In a robot's battery, eight 21700 cells stand in a row. Four show their plus ends and the next four their minus ends. One conductor has to connect all eight, which puts the two groups in series.

- The cells are 21.5 mm in diameter at 23.5 mm pitch.
- The plus terminals are 10 mm across. Insulating paper covers the can round them.
- The terminal faces of all eight lie in one plane.
- The next row, also 23.5 mm away, has a conductor at another voltage, whose near edge is 16.25 mm from this row's centreline.
- Up to 50 A passes from one group to the other, shared equally by the cells; the average is about 4 A.
- The joints must survive years of vibration and can't be retightened.
- 150 a year.

Screws or springs would work loose, so the strap is welded to every cell by laser. That asks for thin, bare metal: 0.3 mm copper, cut from strip and left uncoated.

The width is a balance between current and insulation. At 14.5 mm it covers the 10 mm terminals with 2.25 mm to spare on each side, and leaves 9 mm to the conductor of the next row. The section is 14.5 × 0.3 = 4.35 mm². Only the middle gap carries the whole 50 A, at 11.5 A/mm². Over one pitch its resistance is about 0.095 mΩ, so it gives off 0.24 W at the peak and next to nothing at 4 A.

A length of 179 mm reaches 7.25 mm past the centres of the end cells, the same margin as across the strip. The corners are rounded to 3 mm, so they don't cut into the insulation that lies on them.

CAD program (CadQuery, mm):

```python
"""Bridge strap."""

import cadquery as cq

CELL_PITCH = 23.5
CELL_COLUMNS = 8
STRAP_T = 0.3

columns = CELL_COLUMNS
rows = 1

result = (
    cq.Workplane("XY")
    .rect(columns * CELL_PITCH - 9, rows * CELL_PITCH - 9)
    .extrude(STRAP_T)
    .edges("|Z")
    .fillet(3)
)
```
